The carriage of a lifting cart runs on four rollers inside an anodised aluminium mast. Design the roller; 800 are used in a year.

Datum: the shoulder on the fixed axle, measuring outward.
- Two 6900 bearings (10 x 22 x 6 mm) sit side by side from 0 to 12 mm.
- A fixed boss, 13 mm in diameter, holds the bearings from outside. It starts at 12.3 mm, which gives them 0.3 mm of end play. A sliding pad behind it, 22 mm in diameter, starts at 14.3 mm.
- The tracks are 32.6 mm apart and reach from -0.5 to 16.5 mm. The roller runs on one of them and must never touch both.
- Load: 600 N running at about 50 rpm, 1,310 N standing still with the lift stalled.
- The track's wall gives slightly under load, so the roller doesn't always meet it squarely.
- The anodised surface must not be worn through. No lubrication on the tracks.

A steel tyre would wear the anodised tracks, so the roller should be the softer part and the one that gets replaced. Acetal runs dry, and turning it from bar needs no mould.

The outside is 32 mm, which leaves 0.6 mm to the opposite track and a 5 mm wall round the bearings. At 14.5 mm it is as wide as the room allows, from -0.5 to 14 mm, to spread the load. The tread is crowned with a 400 mm radius. Its edges are thus about 0.07 mm lower and don't dig in when the track tilts.

Both bearings press in from the inner side. The seat is 0.08 mm smaller than their 22 mm, a grip that suits acetal. They stop on a 1.7 mm lip at the outer end. Its 19.5 mm bore holds the bearings' outer rings but clears the fixed 13 mm boss.

The outer face is turned back 0.3 mm inside a diameter of 24 mm. When the bearings shift outward by their 0.3 mm of play, a flat face would reach 14.3 mm and rub on the pad; the relieved one stops at 14 mm, 0.3 mm short of it. The pad is 22 mm in diameter, so the tread keeps its full width.

The part in build123d (millimetres):

```python
"""Roller. A tyre that spares the anodised tracks: 75 MPa under the rated load. The crown keeps its edges clear where the mast's lip gives."""

import math
from build123d import *

PLUG_GRIP = 0.04
ROLLER_BEARING = (10, 22, 6, 13.8)  # 6900, two in each roller: bore, outside, width, inner ring
ROLLER_D, ROLLER_W, ROLLER_CROWN, ROLLER_LIP, ROLLER_LIP_BORE = 32, 14.5, 400, 2, 19.5
ROLLER_RELIEF_D, ROLLER_RELIEF = 24, 0.3  # in the outer face, which clears the pad when the bearings shift outward
ROLLER_SEAT = 2 * ROLLER_BEARING[2]


def roller_bore():
    """From the inner face outward: the bearings' seat, the lip on which they stop, and the relief for the pad; z = 0 lies on the axle's shoulder."""
    seat, face = ROLLER_BEARING[1] / 2 - PLUG_GRIP, ROLLER_SEAT + ROLLER_LIP - ROLLER_W
    relief, end = ROLLER_RELIEF_D / 2, ROLLER_SEAT + ROLLER_LIP
    return [(seat + 0.4, face), (seat, face + 0.4), (seat, ROLLER_SEAT), (ROLLER_LIP_BORE / 2, ROLLER_SEAT),
            (ROLLER_LIP_BORE / 2, end - ROLLER_RELIEF), (relief, end - ROLLER_RELIEF), (relief, end)]


def roller_tread():
    """The two edges of the crowned tread."""
    edge = ROLLER_D / 2 - ROLLER_CROWN + math.sqrt(ROLLER_CROWN**2 - (ROLLER_W / 2) ** 2)
    return [(edge, z) for _, z in (roller_bore()[0], roller_bore()[-1])]


bore, tread_edges = roller_bore(), roller_tread()
with BuildPart() as roller:
    with BuildSketch(Plane.XZ):
        with BuildLine():
            Polyline(tread_edges[0], *bore, tread_edges[1])
            RadiusArc(tread_edges[1], tread_edges[0], ROLLER_CROWN)
        make_face()
    revolve(axis=Axis.Z)

result = roller.part
```
